Fumes from a tissue processor's cabinet rise through holes in its steel deck, pass two stacked filter cartridges and leave through a fan; this part is the duct round them. Take the deck's top and the fascia's inner face as zero, and the filters' centreline. The deck and fascia close the bottom and front and meet in a 2 mm inside radius. Each cartridge is 148 mm wide, 120 mm deep and 48 mm high; they stand on a shelf at 126 mm and are drawn out forwards through a fascia opening 150 mm wide. The fan sits on the rear outside, needs a 57 mm inlet above the filters and has M4 lugs 52 mm to each side. An M10 exhaust fitting enters the rear 49 mm right of centre at 108 mm, and a battery cable 49 mm left at 85 mm, in a grommet for a 20 mm hole. A battery stands 216 mm behind the fascia. A separate plate closes the top. We build 400 a year.

With the deck, the fascia and a top plate already there, the duct needs only three walls. Two bends in one laser-cut sheet make them. The sheet is 2 mm DC01, which welds to the steel deck and is powder-coated with it against solvent vapour.

Inside it is 150 mm wide and 123 mm deep. The cartridges therefore have 1 mm on each side and 3 mm in depth: enough to slide, with little room for air to slip past. The side walls line up with the edges of the fascia's opening, so nothing catches.

The height follows from the stack. The filters end at 222 mm, the 57 mm fan hole is centred at 256 mm, and the box ends at 292 mm, so the whole inlet lies above the filters. Two clinched M4 nuts hold the fan.

A 10.5 mm hole takes the exhaust fitting below the filters, so that its air is cleaned too, and a 20 mm hole the cable's grommet. The lower front corners are cut off by 2 mm to clear the deck's bend.

The part in FreeCAD (millimetres):

```python
"""Filter box, in the cabinet's coordinates: x runs rearwards, y to the left and z up.
The brief's zero (fascia's inner face, filters' centreline, deck's top) is at (-273, -246, 674)."""

import FreeCAD as App
import Part
from FreeCAD import Vector

AFT = Vector(1, 0, 0)


def grid(us, vs):
    return [(u, v) for u in us for v in vs]


THICK = 2
CLINCH_HOLE = {3: 4.2, 4: 5.4}
FRONT = -275
DECK = 672
DECK_TOP = DECK + THICK
FILTER_Y = -246
BOX_Y, BOX_BACK, BOX_TOP = (FILTER_Y - 77, FILTER_Y + 77), -148, 966
ISOLATOR = (-197, 759)
FUME_FAN = (FILTER_Y, 930)
EXHAUST = (-295, 782)
BLOWER_LUG = 52
FUME_HOLES = grid((FILTER_Y - BLOWER_LUG, FILTER_Y + BLOWER_LUG), [FUME_FAN[1]])
PORT_THREAD = 10


def block(x0, x1, y0, y1, r):
    """A block from DECK_TOP to BOX_TOP, its upright edges at x1 rounded."""
    box = Part.makeBox(x1 - x0, y1 - y0, BOX_TOP - DECK_TOP, Vector(x0, y0, DECK_TOP))
    edges = [e for e in box.Edges if abs(e.CenterOfMass.x - x1) < 1e-6 and e.BoundBox.ZLength > 1]
    return box.makeFillet(r, edges)


def holes(d, centres):
    """Cylinders through the back wall, at (y, z)."""
    return [Part.makeCylinder(d / 2, THICK, Vector(BOX_BACK - THICK, y, z), AFT) for y, z in centres]


y0, y1 = BOX_Y
outside = block(FRONT + THICK, BOX_BACK, y0, y1, 2 * THICK)
inside = block(FRONT, BOX_BACK - THICK, y0 + THICK, y1 - THICK, THICK)
part = outside.cut(inside)

corner = [(FRONT, DECK), (FRONT + 6, DECK), (FRONT, DECK + 6), (FRONT, DECK)]
profile = Part.Face(Part.makePolygon([Vector(x, y0, z) for x, z in corner]))
part = part.cut(profile.extrude(Vector(0, y1 - y0, 0)))

cutters = holes(57, [FUME_FAN])
cutters += holes(CLINCH_HOLE[4], FUME_HOLES)
cutters += holes(PORT_THREAD + 0.5, [EXHAUST])
cutters += holes(20, [ISOLATOR])
for cutter in cutters:
    part = part.cut(cutter)

result = part.removeSplitter()
Part.show(result)
```
